A servo motor's harness enters from the shaft end, above the body, and plugs in behind the motor. This part houses that connection. Datum: shaft axis, y toward the harness; z = 0 on the joint with the rear shield, rearward positive.
- Rear shield: 99.9 mm pilot, M5 threads at (±16, ±56) and (±56, -16), flat gasket; window for the motor's leads, 24 wide, from y = -27.5 to -52.
- M6 body screws at (±59.5, ±35), in open pockets at the rear shield's corners: must stay clear.
- Rear cover at z = 24: M5 screws at (±29.5, -58.5), (±58.5, 34), (±32.5, 75), flat gasket inside the screws.
- Harness plate, facing the shaft end: opening 45 x 21 centred at y = 84, two M5 studs at (±27, 80.5); a 6.5 mm rubber rim, glued on round the mouth and the studs, seals the plate.
- The motor body's top is flat at y = 65 and must stay clear.
- Room: y up to 115, and up to 50 mm forward of the joint.
- Coolant splash and metal dust outside; the harness is clamped to the arm, so it hardly pulls.
- 3,000 a year.

A box with a hood reaching forward over the body would need many joints if fabricated. As a gravity die casting in A356 it is one piece, and 3,000 a year carry the die.

The whole room opens to the rear, hood included, so its core draws straight out; the mouth is formed from the front. The hood reaches 39 mm forward. Its underside starts at y = 66, which leaves 1 mm over the body.

The front wall is 6 mm thick. Behind each stud a 9 mm boss adds depth for 8 mm of thread. The floor is 3.5 mm, with the shield screws inside the sealed room.

Only the fits are machined: both joint faces, the 100 mm bore that centres the box with 0.05 mm a side, and the holes.

CAD program (CadQuery, mm):

```python
"""Connection box."""

import math
import cadquery as cq

HALF = 65  # half the width across flats
FLAT = 40.5  # half the width of a flat
FLUTE = 63  # from the axis to the floor of a corner flute
EDGE_R, FLUTE_R = 2.5, 6
BOX_L = 24
DRAFT, CORE_DRAFT = 1, 2  # degrees: outside and in the rooms; in the mouth and the floor's openings, and on the stud bosses
STOCK = 1.2
CLEAR = {4: 4.5, 5: 5.5, 6: 6.6}  # clearance holes, ISO 273
PITCH = {4: 0.7, 5: 0.8, 6: 1, 8: 1, 14: 1.5}  # M8 and M14 are fine threads
FLANGE_D = 165
BOX_PILOT_D = 100
WINDOW_W, WINDOW_FROM, WINDOW_TO = 24, 27.5, 52
BOSS_D = 9
BOX_PARTING, BOX_FLOOR = 12, 3.5
HOOD_REACH, HOOD_HALF, HOOD_KNEE, HOOD_UNDER, HOOD_EDGE_R = 39, 39, 81, 66, 3
HOOD_TOP_HALF, HOOD_TOP, COVER_TOP = 33, 103.5, 99.7
LOW_LEDGE, LOW_FLAT, LOW_FLUTE = 27.5, 36, 60  # the lower corners clear the body screws
MOUTH_W, MOUTH_H, MOUTH_Y, MOUTH_WALL = 45, 21, 84, 6
STUD_AT = (27, 80.5)
BOX_SCREW_AT = (16, 56)  # along a flat, and from the axis: two above, two below and one on each side
COVER_SCREW_AT = [(29.5, -58.5), (58.5, 34), (32.5, 75)]  # right half
COVER_POCKET = 6.2
ROOM_HALF, ROOM_FLUTE, ROOM_TOP, HOOD_FLOOR = 61.3, 56, 96, 71.5


def polar(radius, angle):
    return radius * math.cos(math.radians(angle)), radius * math.sin(math.radians(angle))


def turned(point, angle):
    c, s = polar(1, angle)
    return point[0] * c - point[1] * s, point[0] * s + point[1] * c, *point[2:]


def mirrored(right):
    """A whole outline or pattern from its right half, which runs upward."""
    return right + [(-x, *rest) for x, *rest in reversed(right)]


def slope(angle):
    return math.tan(math.radians(angle))


def with_sides(corners):
    """Each corner with the directions of the sides before and after it."""
    out = []
    for a, b, c in zip(corners[-1:] + corners, corners, corners[1:] + corners[:1]):
        u = cq.Vector(b[0] - a[0], b[1] - a[1]).normalized()
        v = cq.Vector(c[0] - b[0], c[1] - b[1]).normalized()
        out.append((b, u, v))
    return out


def moved_in(corners, by, concentric=False):
    """Corners (x, y, radius), counter-clockwise, with every side moved inward."""
    out = []
    for (x, y, radius), u, v in with_sides(corners):
        step = (u + v) * (by / (1 + u.dot(v)))
        if concentric and radius:
            radius -= math.copysign(by, u.cross(v).z)
        out.append((x - step.y, y + step.x, radius))
    return out


def outline(corners, z=0):
    """A closed wire through corners (x, y, radius), across the axis at z."""
    arcs = []
    for (x, y, radius), u, v in with_sides(corners):
        reach = radius * abs(u.cross(v).z) / (1 + u.dot(v))
        arcs.append(((x - u.x * reach, y - u.y * reach), (x + v.x * reach, y + v.y * reach), radius))
    path = cq.Workplane("XY", origin=(0, 0, z)).moveTo(*arcs[-1][1])
    for start, end, radius in arcs:
        path = path.lineTo(*start)
        if radius:
            path = path.tangentArcPoint(end, relative=False)
    return path.close().val()


def drafted(corners, z, height, draft):
    """A solid from the outline at z, up or down by height, narrowing by the draft."""
    far = moved_in(corners, abs(height) * slope(draft), concentric=True)
    return cq.Solid.makeLoft([outline(corners, z), outline(far, z + height)], True)


def oblong(x0, y0, x1, y1, radius):
    return [(x0, y0, radius), (x1, y0, radius), (x1, y1, radius), (x0, y1, radius)]


def discs(diameter, z, height, at=((0, 0),)):
    return cq.Workplane("XY", origin=(0, 0, z)).pushPoints(list(at)).circle(diameter / 2).extrude(height)


def core_d(thread):
    return thread - PITCH[thread]


def tapped_hole(thread, depth):
    """A blind thread down from the origin, drilled three pitches deeper."""
    drilled = depth + 3 * PITCH[thread]
    return (
        cq.Workplane("XZ")
        .polyline([(0, 0), (thread / 2, 0), (thread / 2, -depth), (core_d(thread) / 2, -depth), (core_d(thread) / 2, -drilled), (0, -drilled - core_d(thread) / 2 * slope(20))])
        .close()
        .revolve(360, (0, 0, 0), (0, 1, 0))
    )


DIAGONAL = math.sqrt(2)
FLUTE_FOOT = FLUTE * DIAGONAL - FLAT
BODY = [turned(c, a) for a in range(0, 360, 90) for c in [(HALF, FLAT, EDGE_R), (FLUTE_FOOT, FLAT, FLUTE_R), (FLAT, FLUTE_FOOT, FLUTE_R), (FLAT, HALF, EDGE_R)]]
BOX_HOLES = mirrored([(BOX_SCREW_AT[0], -BOX_SCREW_AT[1]), (BOX_SCREW_AT[1], -BOX_SCREW_AT[0]), BOX_SCREW_AT])
STUD_HOLES = mirrored([STUD_AT])
COVER_TAP = 12.5
STUD_TAP = 8


def box_outline(top):
    low = LOW_FLUTE * DIAGONAL
    return mirrored([(LOW_FLAT, -HALF, EDGE_R), (LOW_FLAT, LOW_FLAT - low, FLUTE_R), (low - LOW_LEDGE, -LOW_LEDGE, 2), (HALF, -LOW_LEDGE, EDGE_R),
                     (HALF, FLAT, EDGE_R), (FLUTE_FOOT, FLAT, FLUTE_R), (HOOD_HALF, FLUTE * DIAGONAL - HOOD_HALF, FLUTE_R), (HOOD_HALF, HOOD_KNEE, 20), (HOOD_TOP_HALF, top, 4)])


ROOM_CORNER = ROOM_FLUTE * DIAGONAL - ROOM_HALF
ROOM_HOOD = HOOD_HALF - 4
RIB_X, RIB_FROM, RIB_TO = COVER_SCREW_AT[2][0] - COVER_POCKET, COVER_SCREW_AT[2][1] - COVER_POCKET, COVER_SCREW_AT[2][1] + COVER_POCKET
HOOD_ROOM_TOP = [(RIB_X, RIB_TO, 3), (ROOM_HOOD - 0.5, RIB_TO, 2.5), (HOOD_TOP_HALF - 3, ROOM_TOP, 2.5)]
BOX_ROOM = mirrored([(ROOM_CORNER, -ROOM_HALF, 6), (ROOM_HALF, -ROOM_CORNER, 6), (ROOM_HALF, ROOM_CORNER, 6), (ROOM_HOOD, ROOM_FLUTE * DIAGONAL - ROOM_HOOD, 6),
                     (ROOM_HOOD, RIB_FROM, 2.5), (RIB_X, RIB_FROM, 3), *HOOD_ROOM_TOP])
COVER_BACK = moved_in(box_outline(COVER_TOP), (BOX_L - BOX_PARTING) * slope(DRAFT))  # the joint face of box and cover
BOX_OPENING = oblong(-WINDOW_W / 2, -WINDOW_TO - 1.5, WINDOW_W / 2, -WINDOW_FROM, 2)
MOUTH = oblong(-MOUTH_W / 2, MOUTH_Y - MOUTH_H / 2, MOUTH_W / 2, MOUTH_Y + MOUTH_H / 2, 4)
HOOD_ROOM = mirrored([(RIB_X, HOOD_FLOOR, 2.5), *HOOD_ROOM_TOP])


def screw_pocket(x, y, reach=15):
    """Corners of the pocket round a cover screw, open to the outside."""
    x0, x1 = sorted((x - math.copysign(COVER_POCKET, x), x + math.copysign(reach, x)))
    y0, y1 = (y - COVER_POCKET - 1, y + COVER_POCKET + 1) if y > HALF else sorted((y - math.copysign(COVER_POCKET, y), y + math.copysign(reach, y)))
    return oblong(x0, y0, x1, y1, 5)


def connection_box_casting():
    back, k = BOX_L + STOCK, slope(DRAFT)
    casting = cq.Workplane(obj=drafted(box_outline(HOOD_TOP), BOX_PARTING, -BOX_PARTING - HOOD_REACH, DRAFT))
    # the hood stands free above the body
    below = (
        cq.Workplane("YZ")
        .polyline([(-FLANGE_D, -STOCK), (-FLANGE_D, -HOOD_REACH), (HOOD_UNDER + (HOOD_REACH - STOCK) * k, -HOOD_REACH), (HOOD_UNDER, -STOCK)])
        .close()
        .extrude(FLANGE_D, both=True)
    )
    casting = casting.cut(below)
    casting = casting.edges(
        cq.selectors.BoxSelector((-HALF, HOOD_UNDER - 1, 1 - HOOD_REACH), (HALF, HOOD_UNDER + 1, -STOCK - 1))
    ).fillet(HOOD_EDGE_R)
    casting = casting.union(cq.Solid.makeLoft([outline(box_outline(HOOD_TOP), BOX_PARTING), outline(COVER_BACK, back)], True))
    # the body's shoulders run out along the hood
    shoulders = mirrored([(FLAT + FLUTE_R, FLUTE_FOOT - 3 * FLUTE_R, 0), (FLAT + FLUTE_R, FLUTE_FOOT - FLUTE_R, 0), *BODY[2:4]])
    casting = casting.union(drafted(shoulders, BOX_PARTING, -BOX_PARTING - STOCK, DRAFT))
    casting = casting.union(drafted(shoulders, BOX_PARTING, BOX_L - BOX_PARTING, 9))
    # pockets that clear the upper body screws
    for x, y in mirrored(COVER_SCREW_AT[1:2]):
        casting = casting.cut(drafted(screw_pocket(x, y), -STOCK, BOX_PARTING + STOCK, DRAFT))
    # rooms
    casting = casting.cut(drafted(BOX_ROOM, back, BOX_FLOOR - back, DRAFT))
    casting = casting.cut(drafted(moved_in(HOOD_ROOM, (back - BOX_FLOOR) * k + 0.2), BOX_FLOOR, MOUTH_WALL - HOOD_REACH - BOX_FLOOR, DRAFT))
    for x, y in STUD_HOLES:
        casting = casting.union(
            cq.Solid.makeCone(BOSS_D / 2, BOSS_D / 2 - STUD_TAP * slope(CORE_DRAFT), STUD_TAP, cq.Vector(x, y, MOUTH_WALL - HOOD_REACH), cq.Vector(0, 0, 1))
        )
    casting = casting.cut(drafted(MOUTH, -HOOD_REACH, MOUTH_WALL, CORE_DRAFT))
    pilot_r, floor = BOX_PILOT_D / 2 - STOCK, BOX_FLOOR + STOCK
    casting = casting.cut(
        cq.Solid.makeCone(pilot_r, pilot_r - floor * slope(CORE_DRAFT), floor, cq.Vector(0, 0, BOX_FLOOR), cq.Vector(0, 0, -1))
    )
    return casting.cut(drafted(BOX_OPENING, BOX_FLOOR, -floor, CORE_DRAFT))


BOX_FACE_TO = HOOD_UNDER - 0.5

box = (
    connection_box_casting()
    .cut(
        cq.Workplane("XY")
        .box(2 * FLANGE_D, FLANGE_D + BOX_FACE_TO, STOCK, centered=(True, False, False))
        .translate((0, -FLANGE_D, -STOCK))
    )
    .cut(discs(2 * FLANGE_D, BOX_L, STOCK))
    .cut(discs(BOX_PILOT_D, 0, BOX_FLOOR))
    .cut(discs(CLEAR[5], 0, BOX_FLOOR, BOX_HOLES))
    .cut(discs(5, BOX_PARTING, BOX_L - BOX_PARTING, mirrored(COVER_SCREW_AT[1:2])))
)
for x, y in mirrored(COVER_SCREW_AT[::2]):
    box = box.cut(tapped_hole(5, COVER_TAP).translate((x, y, BOX_L)))
for x, y in STUD_HOLES:
    box = box.cut(tapped_hole(5, STUD_TAP).rotate((0, 0, 0), (1, 0, 0), 180).translate((x, y, -HOOD_REACH)))

result = box
```
